Up to 500 W must leave the aluminium housing of a turbomolecular pump in water, 1 L/min at up to 7 bar and 15 to 35 °C. This part leads the water once round the housing's foot, 188 mm across, in an open groove of 3 mm radius whose centre line runs 94.95 mm from the axis; at the same height, two connection blocks in front have 6.1 mm sockets, 8 mm left and right of the middle, with their mouths 107 mm from the axis and facing it. It has to slip over the foot from below into its groove, where heat-conducting epoxy fills the 0.05 mm left behind it and bonds it to the housing, water must not touch the aluminium, and 1,000 are needed a year.

One unbroken tube of half-hard copper, 6 mm outside with a 1 mm wall, keeps the water off the aluminium and has no joint along the groove. At 1 L/min the water warms by 500/(4,186 × 0.0167) = 7 K and flows through the 4 mm bore at 1.3 m/s. Seven bar puts only 0.7 × 2/1 = 1.4 MPa into the wall.

The tube is bent to a hoop of 95 mm radius, so it lies 2 mm deep in the groove. The hoop covers 328° and is open in front, which lets its radius spring open by those 2 mm to pass the foot. Opened evenly, the tube bends by 117,000 × 3 × (1/95 − 1/97) = 76 MPa, and by up to twice that at the back if it is pulled open by its ends. Half-hard copper, which yields near 200 MPa, springs back from this; soft copper would stay open.

At each end a 10 mm straight leads into a bend of 12 mm radius, twice the tube's diameter, that turns the tube forward. The two ends stand 16 mm apart to meet the sockets, and their last 12 mm are straight, so that they enter the blocks by more than 10 mm.

CAD program (OpenSCAD, mm):

```openscad
// Cooling coil.

$fn = 96;

TUBE_D = 6;
TUBE_WALL = 1;
HOOP_R = 95;
HOOP_RUN = 10;
END_R = 12;
END_X = 8;
END_L = 12;
HOOP_OPEN = asin((END_X + END_R) / norm([HOOP_R + END_R, HOOP_RUN])) + atan(HOOP_RUN / (HOOP_R + END_R));
HOOP_STEPS = 240;
BEND_STEPS = 24;

bend_x = END_X + END_R;
bend_y = -sqrt(pow(HOOP_R + END_R, 2) + pow(HOOP_RUN, 2) - pow(bend_x, 2));

// Stations along the path: [x, y, angle of the direction to its left]
function arc(x, y, r, from, to, steps, turn = 0) = [
    for (i = [0 : steps])
        let (a = from + (to - from) * i / steps)
            [x + r * cos(a), y + r * sin(a), a + turn]
];

// The straight runs join the ends of the arcs
function hoop_path() = concat(
    [[END_X, bend_y - END_L, 180]],
    arc(bend_x, bend_y, END_R, 180, 90 + HOOP_OPEN, BEND_STEPS),
    arc(0, 0, HOOP_R, HOOP_OPEN - 90, 270 - HOOP_OPEN, HOOP_STEPS, turn = 180),
    arc(-bend_x, bend_y, END_R, 90 - HOOP_OPEN, 0, BEND_STEPS),
    [[-END_X, bend_y - END_L, 0]]
);

module tube(path, d, wall) {
    n = $fn;
    last = len(path) - 1;

    // Each station has an outer ring of n points, then an inner one
    points = [
        for (s = path, r = [d / 2, d / 2 - wall], i = [0 : n - 1])
            let (t = 360 * i / n)
                [s[0] + r * cos(t) * cos(s[2]), s[1] + r * cos(t) * sin(s[2]), r * sin(t)]
    ];

    outside = [
        for (k = [0 : last - 1], i = [0 : n - 1])
            let (a = 2 * n * k, b = a + 2 * n, j = (i + 1) % n)
                [a + i, b + i, b + j, a + j]
    ];
    bore = [
        for (k = [0 : last - 1], i = [0 : n - 1])
            let (a = 2 * n * k + n, b = a + 2 * n, j = (i + 1) % n)
                [a + i, a + j, b + j, b + i]
    ];
    first_end = [
        for (i = [0 : n - 1])
            let (j = (i + 1) % n)
                [i, j, n + j, n + i]
    ];
    last_end = [
        for (i = [0 : n - 1])
            let (a = 2 * n * last, j = (i + 1) % n)
                [a + i, a + n + i, a + n + j, a + j]
    ];

    polyhedron(points, concat(outside, bore, first_end, last_end), convexity = 6);
}

tube(hoop_path(), TUBE_D, TUBE_WALL);
```
